Design the water tube for a car radiator. Each radiator has 41 in parallel, so we need 4.1 million a year, and weight and metal cost count.

Measure from the tube's middle. At each end it passes through an aluminium header sheet, 2 mm thick, whose core-side face is 294.5 mm away. The slot has round ends, is 26.1 mm long and 2.1 mm wide, and has no collar. The tank's hose neck opens 11 mm beyond the header's outer face, and the tube must not reach it. Folded aluminium fins, 24 mm deep, touch both flat sides and end 289.4 mm from the middle.

Inside is hot water and glycol at 2 bar. The joint at the header must be tight for the car's life.

With aluminium on every side and 82 joints per radiator, furnace brazing is the way to seal them all at once. The tube is therefore roll-formed from 3003 strip clad with braze metal, seam-welded and cut to length.

Outside it is 26 x 2 mm with round ends, which leaves 0.05 mm all round in the slot for the braze to fill. The wall is 0.3 mm. The fins back the flat sides, so the worst place is the bare 5.1 mm between the last fin and the header. As a clamped strip it sees 0.2 x (5.1 / 0.3)² / 2 = 29 MPa, against about 40 MPa yield after brazing. A 0.25 mm wall would see 42 MPa. The margin is thin, so a pulsing pressure test must confirm it.

The tube is 601 mm long, so each end stands 4 mm past the header. That gives the braze a corner to fill and stays 7 mm clear of the neck.

CAD program (OpenSCAD, mm):

```openscad
// Radiator tube.

$fn = 96;

length = 580;
depth = 26;
tube = 2;
wall = 0.3;
TUBE_OUT = 10.5;

half = length / 2 + TUBE_OUT;

module slot(l, d) {
    hull()
        for (s = [-1, 1])
            translate([s * (l - d) / 2, 0])
                circle(d = d);
}

rotate([90, 0, 90])
    linear_extrude(height = 2 * half, center = true)
        difference() {
            slot(depth, tube);
            slot(depth - 2 * wall, tube - 2 * wall);
        }
```
